Please design the long wall of a robot's stand. The stand is a box that is open below and is welded to a steel bed. Its top plate measures 410 by 380 mm, is 20 thick, and has its upper face 150 above the bed. Two end walls, 356 long, stand between the long walls; their outer faces are 396 apart.

The robot weighs 130 kg and carries 6 kg. When it starts hard it tilts the stand with up to 1,700 N m and twists it with 915 N m. The long walls stand about 366 apart. They see dust and oil mist, and the stand is painted after welding. We need 3,000 walls a year.

The bed and the top plate leave 150 - 20 = 130 mm of height. The wall is 406 long: at each end it runs 5 mm past the end wall and stops 2 mm inside the plate's edge.

The load is small for steel. Tilting puts 1,700 / 0.366 = 4.6 kN on one wall, and half the weight adds 0.7 kN. Over 406 × 10 mm that is 1.3 MPa. The 10 mm thickness is there for stiffness and for a sound fillet weld to the 20 mm top.

S235 welds without preheating at this thickness. A plain rectangle, laser-cut, needs no bends, holes or machining, and both long walls are the same piece either way round.

The model, in CadQuery:

```python
"""Plinth side, drawn lying flat: X runs along the wall from its middle, Y up from the bed, Z through its thickness."""

import cadquery as cq

PLINTH_H = 150
PLINTH_X = (-245, 165)
PLINTH_TOP = 20
PLINTH_WALL = 10
PLINTH_SIDE_L = PLINTH_X[1] - PLINTH_X[0] - 4

result = cq.Workplane("XY").box(
    PLINTH_SIDE_L, PLINTH_H - PLINTH_TOP, PLINTH_WALL, centered=(True, False, False)
)
```
